A concrete mixer is emptied by rocking its steel frame forward. Design the left front member of that frame (left as seen facing forward), on which it lands.

Take the knee, where the skid rail's centre line ends, as datum. The rail is 50 mm deep and 30 mm wide, and falls forward at 19°. Your member's centre line starts at the knee, rises forward at 26° for 250 mm, and meets the centre line of a cross bar running to the right. The bar is 50 mm deep, square to your member, and 30 mm wide along it. Its underside must be flush with yours, so that everything lies flat on the ground after 26° of rocking.

When the machine then pivots on the bar, 1,115 N acts upward there, 275 mm from the knee's ground corner. Wet grit gets everywhere, so leave no open ends. We need 1,500 a year.

The member is a cantilever from the knee, carrying 1,115 × 0.275 = 307 N m. A 50 × 30 × 2 box tube in S235, standing on its narrow side, has a section modulus of about 3,800 mm³, so it sees some 80 MPa. It also matches the depth and width of both neighbours, which keeps the undersides flush and lets the joints be plain mitres.

The rail falls 19° and this member rises 26°, so the line turns 45° at the knee. Each tube takes half, and the rear end is sawn at 22.5°, with the lower face longer. The front end is sawn at 45° in plan, with the outer side longer, to meet the cross bar.

Both ends close against their neighbours when welded, leaving no open tube to fill with grout. Two saw cuts from stock make the piece; it has no holes. It is painted with the frame.

The model, in CadQuery:

```python
"""Far nose, the left one. The knee is at the origin; x runs forward along the member, y up its 50 mm depth, z to the right."""

import math
import cadquery as cq


def tan(a): return math.tan(math.radians(a))


def corner(wall): return min(2 * wall, 8)  # of a box tube


TUBE = (50, 30, 2)
RAIL_FALL, NOSE_RISE, NOSE_LENGTH = 19, 26, 250
KNEE_MITRE = (RAIL_FALL + NOSE_RISE) / 2


def box_tube(section, length, mitre, bevel):
    """Box tube along x from 0, sawn at a mitre at the start and a bevel at the end."""
    w, h, wall = section
    blank = cq.Workplane("YZ", origin=(-w, 0, 0))
    outside = blank.rect(w, h).extrude(length + 2 * w).edges("|X").fillet(corner(wall))
    bore = (blank.rect(w - 2 * wall, h - 2 * wall).extrude(length + 2 * w)
            .edges("|X").fillet(corner(wall) - wall))
    plan = (cq.Workplane("XY")
            .polyline([(-w * tan(mitre), -w), (length + 2 * w, -w),
                       (length + 2 * w, w), (w * tan(mitre), w)])
            .close().extrude(h, both=True))
    side = (cq.Workplane("XZ")
            .polyline([(-2 * w, -h), (length - h * tan(bevel), -h),
                       (length + h * tan(bevel), h), (-2 * w, h)])
            .close().extrude(w, both=True))
    return outside.cut(bore).intersect(plan).intersect(side)


result = box_tube(TUBE, NOSE_LENGTH, KNEE_MITRE, -45)
```
